Trim weights on a towed sonar vehicle stand in stacks low in its frame, and this part carries one stack on each side. It lies across two level aluminium skid pipes, 48.3 mm in diameter, with their axes 326 mm to each side of the centreline, and it holds an upright M12 rod at 268 mm to each side; the weights are 130 mm across, and there is 48 mm of free height below the tops of the pipes. A stack weighs up to 19 kg, times 3.5 in a crane snatch, all of it in sea water, and two parts are needed a year.

Each rod stands only 58 mm inboard of its pipe, so the lever is short. A full stack pulls with 19 x 9.81 x 3.5 = 650 N, and with one on each side the part carries 650 N x 58 mm = 38 N·m from rod to rod.

A 40 x 10 mm flat bar keeps 26.5 mm of width beside the 13.5 mm rod hole. That gives 442 mm³ and about 85 MPa, well under the 240 MPa yield of 6061-T6. The same alloy as the pipes can be welded to them and makes no galvanic couple.

The bar is sawn to 680 mm, so each end passes 14 mm beyond the pipe's axis and lies over its crown, with room for a weld. It needs only two drilled holes. The nut under the bar fits easily in the 48 mm below.

CAD program (FreeCAD, mm):

```python
"""Ballast bar."""

import FreeCAD as App
import Part
from FreeCAD import Vector

HALF = 360
PLATE = 10
INNER = HALF - PLATE
BEARER_W = 40
BALLAST_HALF = INNER - PLATE
BALLAST_X = 268
CLEAR = {3: 3.4, 4: 4.5, 5: 5.5, 6: 6.6, 8: 9, 10: 11, 12: 13.5, 16: 17.5}
SIDES = (1, -1)
thickness = PLATE
holes = [(CLEAR[12], [(s * BALLAST_X, 0) for s in SIDES])]

piece = Part.makeBox(2 * BALLAST_HALF, BEARER_W, thickness,
                     Vector(-BALLAST_HALF, -BEARER_W / 2, 0))
for d, places in holes:
    for x, y in places:
        piece = piece.cut(Part.makeCylinder(d / 2, thickness + 2, Vector(x, y, -1)))

result = piece
Part.show(result)
```
